A soccer robot's dribbler head rocks on two level pins, one at each side. This part holds one pin above the chassis plate. Datum: the pin's axis and the part's inner face.

- Pin: 3 mm, hardened, m6, held 3.8 mm deep; it overhangs inward, with its load centred 2.2 mm from the inner face.
- Chassis top: 9 mm below the axis. Two M3 screws come up through it, 4.5 mm before and behind the axis, entering 3.2 mm. A 2 mm dowel stands 3 mm proud directly below the axis. All three lie 2.9 mm outward of the inner face.
- A cover rocks with the head. Its edge passes 5 mm above the axis and 5.8 mm in front, ending 2.8 mm below the axis in a 2 mm corner radius.
- Load in a kick: 500 N down and 180 N level; half as much again if the ball is off centre.
- Indoors, carpet dust. 24 a year.

The load is short but sharp, and the overhanging pin presses hardest at the mouth of its hole. I therefore mill the foot from 7075-T6 plate; that edge is still to be tested with off-centre kicks.

The plate is 5.8 mm thick. This leaves about 1 mm behind the pin hole's drill point and 1.4 mm each side of the M3 threads. The pin hole is reamed to 2.98 mm for a press fit.

The base is 15.4 mm wide, which puts 1.7 mm of metal outside each screw. Above it the outline narrows to a lobe of 4.1 mm radius round the pin, 0.9 mm clear of the cover overhead. The sloping shoulders clear the cover's front corner and still leave metal over the tapped holes.

The dowel sets the foot's place. The pin, once in the head, stops it from turning, so a second dowel isn't needed.

CAD program (CadQuery, mm):

```python
"""Foot. About the pivot, the inner face on Z = 0, with Y up and Z outward. A dowel of the chassis under the pivot sets it, and its pin in the head clocks it."""

from math import radians, tan
import cadquery as cq

PITCH = {3: 0.5}
DOWEL = 2
DOWEL_ROOM = 3.3
PIN = 3
PIN_PRESS = 0.02
LEAD = 0.3  # lead-in chamfers
CORNER = 2.1  # inside corners of outlines, for a 4 mm cutter
CHASSIS = 6  # height of the chassis plate's top, from the same zero as the pivot's
PIVOT = (11, 15)  # place from front to back, and height; the outline is moved to put it at the origin
FOOT_T = 5.8
FOOT_W = 15.4
FOOT_LOBE = 4.1
FOOT_SHOULDER, FOOT_NECK = 10.5, 13.7
FOOT_SCREW, FOOT_PITCH, FOOT_THREAD = 3, 9, 3.2  # the foot is screwed to the chassis with M3
PIVOT_PIN_IN = 3.8


def tap_depths(size, engaged):
    """How deep a blind hole is tapped and drilled for a screw that enters so far."""
    run_out = round(1.5 * PITCH[size] + 0.06, 1)
    return engaged + run_out, engaged + 2 * run_out


def bore(plane, *steps, lead=0):
    """A stepped hole up the workplane's local Y axis: (diameter, depth) pairs, with a lead-in if asked, and a drill's point."""
    rim, top = [(0, 0), (steps[0][0] / 2 + lead, 0)], lead
    for d, depth in steps:
        if top:
            rim.append((d / 2, top))
        rim.append((d / 2, depth))
        top = depth
    rim.append((0, top + d / 2 / tan(radians(70))))
    return plane.polyline(rim).close().revolve(360, (0, 0, 0), (0, 1, 0))


def tapped(plane, size, engaged):
    """A blind tapped hole."""
    thread, drill = tap_depths(size, engaged)
    return bore(plane, (size, thread), (size - PITCH[size], drill))


def reamed(plane, d, depth):
    """A blind hole for a pin."""
    return bore(plane, (d, depth), (round(d - 0.1, 1), depth + 0.5), lead=LEAD)


def upright_edges(body, y):
    """The edges along Z at a height."""
    return body.edges("|Z").filter(lambda e: abs(e.Center().y - y) < 0.01)


bottom = CHASSIS - PIVOT[1]
shoulder = FOOT_SHOULDER - PIVOT[1]
neck = FOOT_NECK - PIVOT[1]

foot = (
    cq.Workplane("XY")
    .moveTo(-FOOT_LOBE, 0)
    .lineTo(-FOOT_LOBE, neck)
    .lineTo(-FOOT_W / 2, shoulder)
    .lineTo(-FOOT_W / 2, bottom)
    .lineTo(FOOT_W / 2, bottom)
    .lineTo(FOOT_W / 2, shoulder)
    .lineTo(FOOT_LOBE, neck)
    .lineTo(FOOT_LOBE, 0)
    .threePointArc((0, FOOT_LOBE), (-FOOT_LOBE, 0))
    .close()
    .extrude(FOOT_T)
)
foot = upright_edges(foot, shoulder).fillet(2.5)
foot = upright_edges(foot, neck).fillet(CORNER)

foot = foot.cut(reamed(cq.Workplane("XZ"), PIN - PIN_PRESS, PIVOT_PIN_IN))
for s in (-1, 1):
    place = cq.Workplane("XY", origin=(s * FOOT_PITCH / 2, bottom, FOOT_T / 2))
    foot = foot.cut(tapped(place, FOOT_SCREW, FOOT_THREAD))
foot = foot.cut(reamed(cq.Workplane("XY", origin=(0, bottom, FOOT_T / 2)), DOWEL, DOWEL_ROOM))  # ISO 2338, H7

result = foot
```
